Design the post that halts a robot's shoulder or elbow when the control fails. Each robot has four, and we build 60 robots a year, so 240.

Take the machined face of the iron lug as datum. The lug has a 50 mm bore, 80 mm deep, with a 10 mm floor behind it. An M12 screw comes through that floor from the back and reaches 15 mm into the bore.

A cast dog on the moving link swings against the post from the side. The dog's end passes 51 to 57 mm above the datum, depending on the joint. A urethane ring, 45 mm bore, 72 mm outside and 32 mm long, must take the first contact. Other parts sweep past 99 mm above the datum.

The worst load is 96 kN sideways, about 65 mm above the face. The post must be replaceable after a crash.

The post is a cantilever. At the lug's face it bends with 96 kN × 65 mm = 6.2 kN m, and a 50 mm round has a section modulus of 12,200 mm³, so the stress is about 510 MPa. Mild steel would yield. Quenched and tempered 42CrMo4 stands about 650 MPa at this diameter.

Everything is round about one axis, so it is turned from bar. The shank is 49.96 mm and slides into the bore by hand. It fills the full 80 mm depth, and an M12 thread 20 mm deep in its end takes the screw, so a bent post can be replaced from outside.

Above the face it stands 78 mm, clear of the parts at 99. The last 32 mm is turned down to 46.5 mm: the ring stretches 1.5 mm over it and rests on the small shoulder. It covers 46 to 78 mm, where the dogs strike.

The model, in build123d:

```python
"""Stop."""

from collections import namedtuple
from functools import cache
from build123d import *

CENTRE = (0, 0)
STOCK = 4  # machining stock on castings
LEAD_IN = 0.5
SLIP = 0.04
PITCH = {3: 0.5, 4: 0.7, 5: 0.8, 6: 1, 8: 1.25, 10: 1.5, 12: 1.75, 16: 2, 24: 2}
CUT = Mode.SUBTRACT


def point(way, level, spot=CENTRE):
    """The point at level along the axis of way ("+Y"), with spot as its two other coordinates."""
    k = "XYZ".index(way[1])
    return (*spot[:k], level, *spot[k:])


def sign(way):
    return int(way[0] + "1")


def facing(way, level=0, spot=CENTRE):
    return Plane(point(way, level, spot), (0, 1, 0) if way[1] == "X" else (1, 0, 0), point(way, sign(way)))


def on(way, level=0, spot=CENTRE, turn=0):
    return facing(way, level, spot).location * Rot(0, 0, turn)


def outline(*points):
    """A sketch through (u, v) or (u, v, corner radius)."""
    with BuildSketch() as sketch:
        with BuildLine():
            Polyline([p[:2] for p in points], close=True)
        make_face()
        for u, v, radius in (p for p in points if len(p) == 3):
            fillet(sketch.vertices().sort_by_distance((u, v, 0))[0], radius)
    return sketch.sketch


def panel(width, height, radius=0, *spots):
    with BuildSketch() as sketch, Locations(*(spots or [CENTRE])):
        RectangleRounded(width, height, radius) if radius else Rectangle(width, height)
    return sketch.sketch


def discs(d, *spots):
    with BuildSketch() as sketch, Locations(*(spots or [CENTRE])):
        Circle(d / 2)
    return sketch.sketch


def prism(sketch, axis, start, end, edge=0, draft=0):
    """The sketch extruded along X, Y or Z; edge rounds both ends, or the far end of a drafted one."""
    plane = facing({"X": "+X", "Y": "-Y", "Z": "+Z"}[axis], start)
    along = Vector(point("+" + axis, end - start)).normalized()
    with BuildPart() as part:
        extrude(plane * sketch, abs(end - start), dir=along, taper=draft)
        if edge:
            rims = part.edges().group_by(Axis((0, 0, 0), along))
            fillet(rims[-1] if draft else rims[0] + rims[-1], edge)
    return part.part


def turned(*profile):
    with BuildPart() as part:
        revolve(Plane.XZ * outline(*profile), Axis.Z)
    return part.part


def spin(*profile, axis="Z", at=CENTRE, mode=Mode.ADD):
    """Revolves (radius, coordinate along the axis[, corner radius]) about X, Y or Z through at."""
    add(on("+" + axis, 0, at) * turned(*profile), mode=mode)


def steps(*rows, inside=False):
    """A turned contour of (diameter, from, to) rows, with a lead-in at both ends."""
    points = [(d / 2, z) for d, start, end in rows for z in (start, end)]
    (r0, z0), (r1, z1), c = points[0], points[-1], LEAD_IN if inside else -LEAD_IN
    return [(r0 + c, z0), (r0, z0 + LEAD_IN), *points[1:-1], (r1, z1 - LEAD_IN), (r1 + c, z1)]


Round = namedtuple("Round", "outside inside", defaults=[()])  # contours of a turned piece, z rising


def turn(shape):
    axis = [(0, shape.outside[0][1]), (0, shape.outside[-1][1])]
    spin(*shape.outside, *reversed(shape.inside or axis))


Feature = namedtuple("Feature", "kind way level spots size depth cored", defaults=[0, 0])


def tapped(way, level, spots, d, depth):
    return Feature("tap", way, level, spots, d, depth)


def tap_drill(d, depth):
    return round(d - PITCH[d] + 0.01, 1), depth + 3 * PITCH[d]


@cache
def room_of(kind, size, depth):
    if kind == "face":
        return prism(panel(*size) if isinstance(size, tuple) else discs(size), "Z", 0, STOCK + 2)
    r = size / 2
    if kind == "tap":
        core, deep = tap_drill(size, depth)
        return turned((0, 0), (r, 0), (r, -depth), (core / 2, -depth), (core / 2, -deep), (0, -deep))
    mouth = [(r + LEAD_IN, 0), (r, -LEAD_IN)] if kind == "seat" else [(r, 0)]
    return turned((0, 0), *mouth, (r, -depth), (0, -depth))


def machine(features):
    add([on(f.way, f.level, spot) * room_of(f.kind, f.size, f.depth) for f in features for spot in f.spots], mode=CUT)


Bearing = namedtuple("Bearing", "bore d width")
STOP_D = 50
STOP_LENGTH = 78
STOP_SUNK = 80
BUFFER = Bearing(45, 72, 32)
BUFFER_Z = STOP_LENGTH - BUFFER.width
STOP = Round(steps((STOP_D - SLIP, -STOP_SUNK, BUFFER_Z), (BUFFER.bore + 1.5, BUFFER_Z, STOP_LENGTH)))
STOP_FEATURES = [tapped("-Z", -STOP_SUNK, [CENTRE], 12, 20)]


@cache
def make_stop():
    with BuildPart() as stop:
        turn(STOP)
        machine(STOP_FEATURES)
    return stop.part


result = make_stop()
```
